Two small idle wheels carry the toes of a push-along toy robot. Design the wheel.

- It turns on a fixed steel pin, 2 mm in diameter and 10 mm long, whose axis lies 6.2 mm above the floor.
- It stands in an opening of the floor plate that is 4.2 mm wide, centred on the wheel. It must not rub there with its tread.
- The wheels do not steer, and the toy is often pushed round corners on smooth floors.
- The toy runs at 0.5 m/s. A child leaning on the head puts 8 N on each wheel, standing still.
- It shows under the toes, in the trim colour, so the tread should be clean.
- No lubrication after assembly, dry indoor use.
- 400,000 a year.

The pin's height fixes the diameter at 12.4 mm. At 0.5 m/s that is about 770 rpm. The load is light: between the lead-ins the bore bears on 3.2 mm, and 8 N on 2 × 3.2 mm is 1.25 MPa. So the wheel can be one ABS moulding in the trim colour, without a bush.

The hub is 3.8 mm long and the tread 3.4 mm wide. In the 4.2 mm opening the hub touches first, close to the pin where friction has a short lever, and the tread keeps clear. The bore is 2.2 mm with a lead-in at both ends.

The tread is a full round of 1.7 mm radius. It meets the floor in a small spot, with no edge to catch when the wheel slides sideways in a corner, and it slopes away from its crown, where the mould parts. Between hub and rim the web is 1.6 mm, which keeps the section thin. The gate sits on that sunk web, so no stub marks the tread or rubs on the plate.

The part in FreeCAD (millimetres):

```python
"""Front wheel, drawn lying flat: its centre is the origin and its axis runs along z."""

import FreeCAD as App
import Part
from FreeCAD import Vector

LEAD_IN = 0.3  # chamfer at both ends of the bore
RUN = 0.2  # clearance of the bore on the pin, on the diameter
FRONT_WHEEL_D = 12.4
FRONT_WHEEL_WIDTH = 3.4
FRONT_WEB, FRONT_WEB_RADII = 1.6, (2.4, 3.7)
FRONT_PIN = (2, 10)  # ISO 2338

radius, side, bore = FRONT_WHEEL_D / 2, FRONT_WHEEL_WIDTH / 2, (FRONT_PIN[0] + RUN) / 2

# Hub, thin web and rounded tread
upper = [(bore, side + 0.2 - LEAD_IN), (bore + LEAD_IN, side + 0.2), (2.2, side + 0.2),
         *((r, FRONT_WEB / 2) for r in FRONT_WEB_RADII), (4, side), (radius - side, side)]
points = [Vector(r, 0, -z) for r, z in reversed(upper)] + [Vector(r, 0, z) for r, z in upper]
tread = Part.Arc(points[-1], Vector(radius, 0, 0), points[0]).toShape()
profile = Part.Face(Part.Wire(Part.makePolygon(points).Edges + [tread]))
wheel = profile.revolve(Vector(0, 0, 0), Vector(0, 0, 1), 360)

result = wheel
Part.show(result)
```
